- Four of these carry a drone's camera mount, about 14 g in all, and keep propeller shake out of the picture.
- The propellers shake at 145 Hz in the hover and faster under power. At most a quarter of that may reach the camera.
- Lower plate: 1.15 thick, hole 3.6.
- Upper plate: 1.07 thick, hole 3.6, in line with the lower one; clear gap between the plates 5.45.
- It must hold in both plates without loose hardware and go in by hand.
- Outdoors, summer and winter; 400,000 a year.

To pass a quarter or less at 145 Hz, the mount must bounce well below that. I aim for 60 Hz, where the share is 1 / ((145/60)² - 1), about a fifth. With 14 g that means 2 N/mm in all, or 0.5 N/mm each.

A solid plug of this size would be far too stiff, so the damper is a hollow ball, 7.2 mm across with a 0.5 mm wall, in soft silicone of 30 Shore A. Silicone also changes little between winter and summer. The stiffness is an estimate to be tested.

At each end a 3.6 mm neck fills the plate's hole and a 5.1 mm knob holds behind it. The knob's outer side is a cone, so it can be pulled through. The hollow is formed by a pin and runs out at both ends through a 2.6 mm bore. The ball is stripped off over the pin, stretching to about 2.4 times the bore, which this rubber allows.

The model, in FreeCAD:

```python
"""Damper. A hollow ball of 30 Shore A on z = 0, with a neck and a knob at each end."""

import math

import FreeCAD as App
import Part
from FreeCAD import Vector

CHIN_Z = 27.8  # underside of the lower plate, as a height in the drone
TILT_Z = 19.4
YOKE_TOP = 16.2
WING = 1.2
DAMPER_NECK = 3.6
DAMPER_BALL = 7.2
DAMPER_WALL = 0.5
DAMPER_KNOB = 5.1
CHIN_FLOOR_Z = CHIN_Z + 1.15
DAMPER_HEIGHT = TILT_Z + YOKE_TOP - WING - CHIN_FLOOR_Z


def polygon(points):
    """Corners (x, z) or (x, z, radius)."""
    corners = [Vector(p[0], 0, p[1]) for p in points]
    ends = []
    for i, corner in enumerate(corners):
        if len(points[i]) < 3:
            ends.append((corner, None, corner))
            continue
        r = points[i][2]
        back = (corners[i - 1] - corner).normalize()
        ahead = (corners[(i + 1) % len(corners)] - corner).normalize()
        half = back.getAngle(ahead) / 2
        reach = r / math.tan(half)
        middle = corner + (back + ahead).normalize() * (r / math.sin(half) - r)
        ends.append((corner + back * reach, middle, corner + ahead * reach))
    edges = []
    for (start, middle, end), following in zip(ends, ends[1:] + ends[:1]):
        if middle is not None:
            edges.append(Part.Arc(start, middle, end).toShape())
        edges.append(Part.LineSegment(end, following[0]).toShape())
    return Part.Face(Part.Wire(edges))


def revolved(face):
    return face.revolve(Vector(0, 0, 0), Vector(0, 0, 1), 360)


def damper_hollow():
    bore, wide, h = DAMPER_NECK / 2 - DAMPER_WALL, DAMPER_BALL / 2 - DAMPER_WALL, DAMPER_HEIGHT
    return revolved(polygon([(0, -4), (bore, -4), (bore, 0.33), (wide, 1.3, 1), (wide, h - 1.3, 1), (bore, h - 0.33), (bore, h + 4), (0, h + 4)]))


neck, ball, knob, h = DAMPER_NECK / 2, DAMPER_BALL / 2, DAMPER_KNOB / 2, DAMPER_HEIGHT
seat, low, high = neck + DAMPER_WALL, CHIN_Z - CHIN_FLOOR_Z, h + WING - 0.13
outside = [(neck, low - 1.3), (knob, low - 0.3), (knob, low), (neck, low), (neck, 0), (seat, 0), (seat, 0.3), (ball, 1, 1.5),
           (ball, h - 1, 1.5), (seat, h - 0.3), (seat, h), (neck, h), (neck, high), (knob, high), (knob, high + 0.3), (neck, high + 1.3)]
damper = revolved(polygon([(0, low - 1.3), *outside, (0, high + 1.3)]))
damper = damper.cut(damper_hollow())

result = damper
Part.show(result)
```
